Every joint of our robotic fingers turns on one pin, the same in all of them. That makes 1,080 a year.

Measured from the finger's mid-plane, a plastic bush with a 2.6 mm bore reaches to 5.8 mm on both sides and turns on the pin. Outside it are the next segment's two ears, with holes reamed to 2.51 to 2.53 mm. One ear begins at 6.1, the other at 6.5. At the narrowest joint the finger's surface is 8.6 mm out, and nothing may stand proud of it. Between the bush and the farther ear is a slit, 0.7 mm wide and 4.8 mm high, open toward the palm.

The pin must slip out for repair but never wander by itself. In a side knock each ear pushes across it with 165 N, in opposite directions. It runs wet and without grease.

The pin slips through both ears, so something else must keep it. The slit has room for a DIN 6799 ring, 0.5 mm thick, in a groove of the pin. Caught between bush and ear, the ring stops the pin both ways, and it is pushed in from the palm side.

That groove decides the material. It is 1.9 mm in diameter and 0.55 wide, centred 6.15 mm from the finger's mid-plane. The ear's push acts about 1.5 mm outside its inner flank: 165 x 1.48 = 244 N mm, or some 360 MPa. Soft stainless would bend, so the pin is 420, hardened. Hardening and grinding also give the bush a smooth track that doesn't rust.

The diameter is 2.5 mm, a slip fit in the ears with 0.1 mm of play in the bush. The length is 16.5 mm. A pin of 17.2 mm would be flush at the narrowest joint only while centred: the ring lets it slide 0.125 mm toward the groove's end, and 0.425 mm the other way once the bush lies against the nearer ear, and it would stand proud by that much. So the pin ends 8.4 mm from the mid-plane at the groove's end and 8.1 mm at the other. Slid either way it reaches 8.525 mm, inside the surface at 8.6. Both ends have 0.2 mm chamfers to find the second ear.

Groove and first point are turned from rod; the other end is pointed in a second chucking.

The model, in FreeCAD:

```python
"""Joint pin."""

import FreeCAD as App
import Part
from FreeCAD import Vector

TONGUE_W = 11.6
PIN_D = 2.5
PIN_L = 16.5
PIN_Z = -0.15  # the pin's middle, from the finger's mid-plane: it is shorter on the side to which it slides farther
PIN_EDGE = 0.2
CLIP_GROOVE = 1.9
CLIP_D = 4.5
CLIP_T = 0.5
CLIP_PLAY = 0.05
CLIP_ROOM = 0.7
CLIP_X = -TONGUE_W / 2 - CLIP_ROOM / 2


def pin_groove():
    """Its flanks, from the finger's mid-plane."""
    return CLIP_X - (CLIP_T + CLIP_PLAY) / 2, CLIP_X + (CLIP_T + CLIP_PLAY) / 2


low, high = pin_groove()
pin = Part.makeCylinder(PIN_D / 2, PIN_L, Vector(0, 0, PIN_Z - PIN_L / 2))
pin = pin.makeChamfer(PIN_EDGE, [e for e in pin.Edges if isinstance(e.Curve, Part.Circle)])

groove = Part.makeCylinder(CLIP_D / 2, high - low, Vector(0, 0, low))
groove = groove.cut(Part.makeCylinder(CLIP_GROOVE / 2, high - low, Vector(0, 0, low)))
pin = pin.cut(groove)

result = pin
Part.show(result)
```
